A palm-sized quadcopter's body parts at z = 22 mm; this is the upper half. Datum: floor under the middle of the light ring's axle, x to the tail, y along the axle.

- Outline at the joint (x, ±y): 37.9, 7.7; 30.9, 14.2; 14, 16.3; -7, 16.2; -11, 17.2; -16.5, 17.2; -19, 15.6; -34.5, 14.8; -38.7, 11; -38, 7. The lower half's guides stand 1 mm inside it.
- Screws 1.4 x 5 from below at (-23.7, ±12.7) and (25.2, ±11.6), tips at z = 20.1. Through 3.08 mm holes in the arms, clamp the legs' floors, top z = 17.05.
- Arm roots: x -28.1 to -19.3 and 20.7 to 29.7, up to z = 28.
- Axle journals: 5.6 mm, y ±20.9 to ±23.2, 600 rpm; a 6.6 mm flange at the inner end of each.
- Top cover: seat z = 34.8; stiff 0.35 mm barbs, square on top, at (0.5, ±10.5), (17, ±8.5); front tang 4.7 wide, 2.1 deep.
- Propellers sweep above z = 39.
- Falls of 0.75 m; 200,000 a year.

The shell has to clamp four legs, carry half of two bearings and give way to the cover's stiff barbs. At 200,000 a year that is one ABS moulding. It parts at the joint plane, so arm notches and half bearings open downward and need no slides. Walls are 0.9 mm, which clears the guides by 0.1.

Four posts reach down through the arms' holes. They are 2.8 mm just above the bevelled tip, grow to about 3.0 at the arms' tops, and end at z = 17.02, so each screw squeezes its leg by 0.03 mm. A web ties each post to the flank.

The half bores are 5.8 mm, 0.2 over the journals. Their inner faces, at y = ±21.1, stand 0.2 mm outside the flanges and keep the axle from sliding out.

Behind each barb's place a slot beside the top opening leaves a bar 14 mm long and 1 mm wide. A barb bends it by 0.35 mm, a strain of 12 x 0.35 x 1 / 14² = 2.1 per cent, which ABS takes for the few times the cover goes on. A pull doesn't free the square barbs: to take the cover off, unscrew the shell and push the bars aside from within. A notch at the front takes the tang.

CAD program (CadQuery, mm):

```python
"""Upper shell."""

import math
import cadquery as cq

AXLE_Z = 22  # the shells, the gearbox and the ring all part at this height
WALL = 0.9
SMALL_WALL = 1.05  # arms and gearbox
DRAFT = 1
POST_DRAFT = 0.6
SHUT_DRAFT = 3  # edges of windows and steps at which a mould shuts steel on steel
INNER_R, CREASE_R = 0.45, 1.5  # inside the shells: corners between walls, and the creases of hood and chin
PLAY = 0.1  # behind each catch and beside each guide, as much as a moulding strays
PILOT_D = 1.1
PILOT_DEPTH = 4.9
POST_D = 2.8
BODY_HALF = [(37.9, 7.7), (30.9, 14.2), (14, 16.3), (-7, 16.2), (-11, 17.2), (-16.5, 17.2), (-19, 15.6), (-34.5, 14.8), (-38.7, 11), (-38, 7)]
BODY_CORNER = 2
HOOD_END = -7.7
HOOD = [(-40, 34.7, (9, 34), (11, 35.4), (18, 29.5)), (-31, 36, (9, 35.5), (11.5, 36.5), (18, 31)),
        (-19, 37.5, (9.2, 37.1), (11.9, 37.7), (18, 32)), (HOOD_END, 38.3, (9.4, 37.9), (12.6, 38.1), (18, 32))]
TRAY_Z, RIM_LOW, RIM_TOP, RIM_SLOPE, RIM_W, RIM_START = 34.8, 35.2, 36.3, 2, 2.8, 13
RIM_DIP = [(7, 35.5), (9, RIM_TOP + PLAY)]  # y and z of the step down to the middle of the tail
WAIST_Y, WAIST_Z, WAIST_FALL, WAIST_SWEEP = 13.9, 31.8, 0.45, 0.8
SIDE_BOSS = [(14.5, 10.6, 8.2, 4.5), (22.2, 6.2, 5.1, 3.2), (23.1, 5.3, 4.3, 2.6)]  # y, half width, height from the axle, corner
BEARING_L = 2
CLIPS, BAR_L, BAR_W, BAR_SLOT = [(0.5, 10.5), (17, 8.5)], 14, 1, 1  # x and y of the middle of each edge
HATCH = [(27, 5.5), *[(x + end * BAR_L / 2, y) for x, y in CLIPS[::-1] for end in (1, -1)]]
COVER_Z = 38.5
TANG_W = 4
TANG_H = 2.1
TANG_TAPER = 10
TANG_Z = TRAY_Z - TANG_H
ARM_LOW = 16
ARM_TOP = 28
ARMS = {"front": dict(eye=(-23.7, 12.7),
                      outline=[(-19.3, 13.1), (-19.3, 18.5), (-22, 24.8), (-28.4, 31), (-33, 26.8), (-28.1, 17.5), (-28.1, 13.1)]),
        "rear": dict(eye=(25.2, 11.6),
                     outline=[(29.7, 12), (29.7, 15.6), (32.2, 19.5), (32.9, 28), (27.4, 30), (22.6, 23), (20.7, 18), (20.7, 12)])}
POST_WEB = 1.2
POST_LEAD = 0.3
ARM_SQUEEZE = 0.03  # each screw clamps its leg between post and tower
COLLAR_D = 5.6
SIDES = (-1, 1)


def lean(height, angle=DRAFT):
    """How far a drafted wall moves over a height."""
    return abs(height) * math.tan(math.radians(angle))


def both_sides(half):
    return half + [(x, -y) for x, y in reversed(half)]


def rectangle(x0, x1, y0, y1):
    (x0, x1), (y0, y1) = sorted((x0, x1)), sorted((y0, y1))
    return [(x0, y0), (x1, y0), (x1, y1), (x0, y1)]


def inset(points, by):
    """An anticlockwise outline with every side moved inward."""
    moved = []
    for before, here, after in zip(points[-1:] + points[:-1], points, points[1:] + points[:1]):
        a, b = [cq.Vector(p[1] - q[1], q[0] - p[0], 0).normalized() for p, q in ((before, here), (here, after))]
        shift = (a + b) * (by / (1 + a.dot(b)))
        moved.append((here[0] + shift.x, here[1] + shift.y))
    return moved


def outline(points, z, corner=0, shrink=0):
    """A closed wire at a height; `shrink` tightens its outer corners and widens its inner ones."""
    points = [cq.Vector(x, y, z) for x, y in points]
    if not corner:
        return cq.Wire.makePolygon(points, close=True)
    arcs = []
    for before, here, after in zip(points[-1:] + points[:-1], points, points[1:] + points[:1]):
        a, b = (here - before).normalized(), (after - here).normalized()
        half = a.getAngle(b) / 2
        r = corner - math.copysign(1, a.cross(b).z) * shrink
        reach = r * math.tan(half)
        arcs.append((here - a * reach, here + (b - a).normalized() * (r / math.cos(half) - r), here + b * reach))
    edges = []
    for before, arc in zip(arcs[-1:] + arcs[:-1], arcs):
        edges += [cq.Edge.makeLine(before[2], arc[0]), cq.Edge.makeThreePointArc(*arc)]
    return cq.Wire.assembleEdges(edges)


def layered(layers):
    """A solid through outlines at several heights: (z, points)."""
    return cq.Workplane(obj=cq.Solid.makeLoft([outline(points, z) for z, points in layers], True))


def drafted(points, z0, z1, by=0, corner=0, angle=DRAFT):
    """A prism that narrows from z0 to z1; with a negative angle it widens."""
    shrink = lean(z1 - z0, angle)
    ends = [outline(inset(points, by), z0, corner), outline(inset(points, by + shrink), z1, corner, shrink)]
    return cq.Workplane(obj=cq.Solid.makeLoft(ends, True))


def post(at, root_z, tip_z, tip_d, angle=POST_DRAFT):
    """A round post, or a cored hole, that narrows toward its tip."""
    height = tip_z - root_z
    return cq.Workplane(obj=cq.Solid.makeCone(tip_d / 2 + lean(height, angle), tip_d / 2, abs(height),
                                              cq.Vector(*at, root_z), cq.Vector(0, 0, height)))


def pilot(at, mouth_z):
    """The hole for a tapping screw, with a lead-in."""
    lead_in = cq.Solid.makeCone(PILOT_D / 2 + 0.2, PILOT_D / 2, 0.3, cq.Vector(*at, mouth_z), cq.Vector(0, 0, 1))
    return cq.Workplane(origin=(*at, mouth_z)).circle(PILOT_D / 2).extrude(PILOT_DEPTH).union(cq.Workplane(obj=lead_in))


def bar(x, points, width):
    """A profile drawn across the car at x and extruded evenly to both sides."""
    return cq.Workplane("YZ", origin=(x, 0, 0)).polyline(points).close().extrude(width / 2, both=True)


def block(x0, x1, y0, y1, z0, z1):
    return cq.Workplane(origin=((x0 + x1) / 2, (y0 + y1) / 2, (z0 + z1) / 2)).box(x1 - x0, y1 - y0, z1 - z0)


def off_seam(edges):
    return [edge for edge in edges if abs(edge.positionAt(0.5).z - AXLE_Z) > PLAY]


def sharp_edges(part):
    """Those at which two faces meet at over 30 degrees, but for the shells' seam."""
    faces = [(face, face.Edges()) for face in part.faces().vals()]
    sharp = []
    for edge in off_seam(part.edges().vals()):
        middle = edge.positionAt(0.5)
        normals = [face.normalAt(middle) for face, edges in faces if any(edge.isSame(other) for other in edges)]
        if any(normals[0].getAngle(other) > math.radians(30) for other in normals[1:]):
            sharp.append(edge)
    return sharp


BODY = both_sides(BODY_HALF)
EYES = [(arm["eye"][0], side * arm["eye"][1]) for arm in ARMS.values() for side in SIDES]
POST_END = ARM_LOW + SMALL_WALL - ARM_SQUEEZE


def side_boss(depth):
    """The upper half of both hoods round the axle, `depth` under their skin."""
    rows = SIDE_BOSS
    if depth:
        (y0, w0, h0, r0), (y1, w1, h1, r1) = SIDE_BOSS[:2]
        end = SIDE_BOSS[-1][0] - BEARING_L * depth / WALL
        f = (end - y0) / (y1 - y0)
        rows = [(y0 - 1, w0 - 0.6 * depth, h0 - 0.7 * depth, r0 - depth),
                (end, w0 + f * (w1 - w0) - 1.2 * depth, h0 + f * (h1 - h0) - 1.1 * depth, r0 + f * (r1 - r0) - depth)]
    sections = []
    for y, half, high, corner in rows:
        plane = cq.Plane(origin=(0, y, AXLE_Z), xDir=(1, 0, 0), normal=(0, -1, -lean(1, 2 * DRAFT)))
        points = [(-half, 0), (half, 0), (half - lean(high, 4), high), (-half + lean(high, 4), high)]
        section = cq.Wire.makePolygon([plane.toWorldCoords(p) for p in points], close=True)
        sections.append(section.fillet2D(corner, [v for v in section.Vertices() if v.Center().z > AXLE_Z + 1]))
    boss = cq.Workplane(obj=cq.Solid.makeLoft(sections, True))
    if depth == WALL:
        boss = boss.newObject(off_seam(boss.faces(">Y").edges().vals())).fillet(INNER_R)
    return boss.mirror("XZ", union=True)


def hood(depth, crease=0):
    """All that lies under the top of the nose."""
    sections = []
    for x, crown, valley, brow, eye in HOOD:
        side = [(valley[0], valley[1] - 1.1 * depth), (brow[0], brow[1] - 1.4 * depth), (eye[0], eye[1] - 1.4 * depth), (eye[0], AXLE_Z - 1)]
        section = (
            cq.Workplane("YZ", origin=(x - depth * (x == HOOD_END), 0, 0))
            .moveTo(-side[0][0], side[0][1])
            .threePointArc((0, crown - 1.05 * depth), side[0])
            .polyline(side[1:] + [(-y, z) for y, z in side[:0:-1]], includeCurrent=True)
            .close()
            .val()
        )
        if crease:
            section = section.fillet2D(crease, [v for v in section.Vertices() if abs(v.Center().y) < eye[0] - PLAY])
        sections.append(section)
    return cq.Workplane(obj=cq.Solid.makeLoft(sections))


def waist(depth, floor=True):
    """The scoops on both flanks between the nose and the tail's rim; without a floor they run down to the seam."""
    foot = [(WAIST_Z - 4 * WAIST_FALL, WAIST_Y + 4, 0), (WAIST_Z, WAIST_Y, 0.3)] if floor else [(AXLE_Z, WAIST_Y + 0.4, -0.7)]
    layers = []
    for z, y, flare in (*foot, (40, WAIST_Y - 0.4, 1.2)):
        front, back, sweep_out = HOOD_END + 1 - flare - 0.7 * depth, RIM_START - 0.6 + flare + depth, WAIST_SWEEP * (25 - y + depth)
        layers.append((z - 1.1 * depth * (z < 40),
                       [(front, y - depth), (back, y - depth), (back + sweep_out / 2, 25), (front - sweep_out, 25)]))
    return layered(layers).mirror("XZ", union=True)


def upper_form(depth=0.0):
    """The upper shell as a solid, `depth` under its skin."""
    if depth:
        tail_block = block(HOOD_END - depth - 1, 45, -20, 20, AXLE_Z - 1, TRAY_Z - depth)
    else:
        tail_block = block(HOOD_END, 45, -20, 20, AXLE_Z - 1, RIM_TOP)
    form = (
        hood(depth)
        .union(tail_block)
        .intersect(drafted(BODY, AXLE_Z, 40, depth, BODY_CORNER - depth))
        .cut(waist(depth))
    )
    if not depth:
        tail = both_sides(BODY_HALF[:3] + [(RIM_START - 3, BODY_HALF[2][1])])
        edge = lean(RIM_LOW - AXLE_Z)
        # the rim's outer slope
        slope = block(RIM_START, 45, -20, 20, RIM_LOW - 0.2, 40).cut(
            layered([(RIM_LOW - 0.2, inset(tail, edge - 0.4)), (RIM_TOP + 0.2, inset(tail, edge + RIM_SLOPE + 0.4))]))
        form = (
            form.cut(slope)
            .cut(drafted(both_sides(BODY_HALF[:3] + [(RIM_START - 6, BODY_HALF[2][1])]), TRAY_Z, 40, RIM_W + edge, 1, -8))
            .cut(drafted(rectangle(HOOD_END, RIM_START, -20, 20), TRAY_Z, 40, angle=-POST_DRAFT))
            .cut(bar(BODY_HALF[0][0], RIM_DIP + [(-y, z) for y, z in RIM_DIP[::-1]], 4 * RIM_W))
        )
    return form.union(side_boss(depth))


def upper_room():
    """The upper shell's hollow, with round corners."""
    walls, scoops = drafted(BODY, AXLE_Z, 40, WALL, BODY_CORNER - WALL), waist(WALL, floor=False)

    nose = hood(WALL, CREASE_R).intersect(walls)
    nose = nose.newObject(sharp_edges(nose)).fillet(INNER_R).cut(scoops)

    y, z = WAIST_Y - WALL, WAIST_Z - 1.1 * WALL
    slope = [(y + 4, AXLE_Z), (y + 4, z - 4 * WAIST_FALL), (y - 2, z + 2 * WAIST_FALL)]
    under_scoops = bar(0, slope + [(-u, v) for u, v in slope[::-1]], 2 * RIM_START + 10).intersect(walls)
    under_scoops = under_scoops.newObject([
        e for e in sharp_edges(under_scoops)
        if abs(e.positionAt(0.5).y) > y + 1 and abs(e.positionAt(0.5).x) < RIM_START + 5 - PLAY
    ]).fillet(INNER_R)

    room = block(HOOD_END - WALL - 1, 45, -20, 20, AXLE_Z, TRAY_Z - WALL).intersect(walls).cut(scoops)
    room = room.newObject([e for e in sharp_edges(room) if e.positionAt(0.5).x > HOOD_END - WALL - 1 + PLAY]).fillet(INNER_R)
    return room.union(nose).union(under_scoops).union(side_boss(WALL))


def arm_notches(z):
    """The openings in which the arms' roots lie, from the seam to z."""
    notches = cq.Workplane()
    for arm in ARMS.values():
        (x1, y), (x0, _) = arm["outline"][0], arm["outline"][-1]
        for side in SIDES:
            notches = notches.union(drafted(rectangle(x0, x1, side * (y - 0.5), side * 19), z, AXLE_Z, angle=-SHUT_DRAFT))
    return notches


def axle_bore():
    return cq.Workplane("XZ", origin=(0, 0, AXLE_Z)).circle(COLLAR_D / 2 + PLAY).extrude(SIDE_BOSS[-1][0] + 1, both=True)


shell = upper_form().cut(upper_room()).cut(arm_notches(ARM_TOP)).cut(axle_bore())

# four posts reach down through the arms' eyes to the legs' floors
posts = cq.Workplane()
for eye in EYES:
    posts = (
        posts.union(post(eye, COVER_Z, POST_END + POST_LEAD, POST_D))
        .union(post(eye, POST_END + POST_LEAD, POST_END, POST_D - 2 * lean(POST_LEAD, 30), 30))
        .union(drafted(rectangle(eye[0] - POST_WEB / 2, eye[0] + POST_WEB / 2, eye[1], 1.4 * eye[1]), COVER_Z, ARM_TOP, angle=POST_DRAFT))
    )
shell = shell.union(posts.intersect(upper_form(WALL / 2).union(block(-40, 40, -20, 20, 0, ARM_TOP))))
for eye in EYES:
    shell = shell.cut(pilot(eye, POST_END))

shell = shell.cut(drafted(both_sides(HATCH), TRAY_Z - WALL - PLAY, TRAY_Z + PLAY, corner=1, angle=0))
notch = TANG_W / 2 + lean(TANG_H, TANG_TAPER) + 2 * PLAY
shell = shell.cut(block(HOOD_END, 0, -notch, notch, TANG_Z, TRAY_Z))  # for the cover's tang
slots = (
    cq.Workplane(origin=(0, 0, TRAY_Z + PLAY))
    .pushPoints([(x, side * (y + BAR_W + BAR_SLOT / 2)) for x, y in CLIPS for side in SIDES])
    .slot2D(BAR_L, BAR_SLOT)
    .extrude(-WALL - 2 * PLAY)
)
shell = shell.cut(slots)

result = shell
```
